Everything on the centre line of our binocular hangs on this axle; we need 50,000 a year. Stations are mm forward of the eyecup.

It stays fast in the left housing's 7.97 mm bore, 63–86.5, where 3 mm dowels cross it at 69 and 80.5. The right housing turns on it in 8.03 mm bearings at 55–62.5 and 87.5–95. Disc springs with an 8.2 mm bore follow, up to 97.7, then their nut, M12 x 0.75, to 104.5. The nut pulls forward with 530 N.

Behind the hinge, the focus shaft turns on it in a 6 mm bore, 33–52; a small spring in the shaft's nose needs a shoulder at 54.5. An M3 x 6 screw with a 0.8 mm washer, seated at 31.5, keeps the wheel on. A 1/4-20 tripod screw enters from the front, at 105.5.

It goes in from the front. A jerk on the strap puts 175 N across it at 58.75. Outdoor use, rain included.

Three diameters, each larger than the one behind, let the axle slide in from the front: a 5.97 mm spigot for the shaft, an 8 mm shank and a 12 mm threaded head. The step at 54.5 is the small spring's shoulder.

It is turned from brass bar, which cuts three threads cleanly and doesn't rust. The shank is a light press in the 7.97 mm bore and runs free in the 8.03 mm ones. Two 3 mm cross holes take the dowels, which hold it against the nut's pull. The strap's 175 N acts 4.25 mm from the fixed knuckle and bends the solid shank to 15 MPa.

The tripod socket, tapped 8 mm deep, just reaches the shank, where the 18.6 mm² left bear the nut's 530 N at under 30 MPa. At the rear, M3 is tapped 6.5 mm deep, more than the 5.2 mm that the screw reaches.

CAD program (CadQuery, mm):

```python
"""Hinge axle."""

from math import copysign
import cadquery as cq

CLOSE = 0.03
KNUCKLE_D = 14
AXLE_D, SPIGOT_D, HEAD_D = 8, 6, 12
AXLE_REAR, SPIGOT_FRONT, HEAD_REAR, AXLE_FRONT = 31.5, 54.5, 98, 105.5
DOWEL_D, DOWEL_Y = 3, (69, 80.5)
WHEEL_SCREW_D, WHEEL_TAP, WHEEL_DRILL = 3, 6.5, 9
TRIPOD_D = 6.35
TRIPOD_CORE = 5.1
TRIPOD_TAP = 8
TRIPOD_DRILL = 10


def revolved(*outline):
    """The solid that an outline of (diameter, station) sweeps about Y."""
    return (
        cq.Workplane("XY")
        .polyline([(d / 2, y) for d, y in outline])
        .close()
        .revolve(360, (0, 0, 0), (0, 1, 0))
    )


def filled(*outline):
    """The same, filled to the axis."""
    return revolved((0, outline[0][1]), *outline, (0, outline[-1][1]))


def straight(d, rear, front):
    """A cylindrical stretch of an outline."""
    return (d, rear), (d, front)


def dowel_holes():
    """Cross holes for the dowels, drilled from below through the left housing and the axle together."""
    return (
        cq.Workplane("XY")
        .pushPoints([(0, y) for y in DOWEL_Y])
        .circle(DOWEL_D / 2)
        .extrude(KNUCKLE_D / 2, both=True)
    )


AXLE_OUTLINE = [*straight(SPIGOT_D - CLOSE, AXLE_REAR, SPIGOT_FRONT), *straight(AXLE_D, SPIGOT_FRONT, HEAD_REAR),
                *straight(HEAD_D, HEAD_REAR, AXLE_FRONT - 0.4), (HEAD_D - 0.8, AXLE_FRONT)]


def tapped_hole(d, core, y, tap, drill):
    """A blind hole from the face at y, with the drill's point; negative depths run toward the eye."""
    return revolved((0, y), *straight(d, y, y + tap), *straight(core, y + tap, y + drill), (0, y + drill + copysign(0.3 * core, drill)))


result = (
    filled(*AXLE_OUTLINE)
    .cut(tapped_hole(WHEEL_SCREW_D, 2.5, AXLE_REAR, WHEEL_TAP, WHEEL_DRILL))
    .cut(tapped_hole(TRIPOD_D, TRIPOD_CORE, AXLE_FRONT, -TRIPOD_TAP, -TRIPOD_DRILL))
    .cut(dowel_holes())
)
```
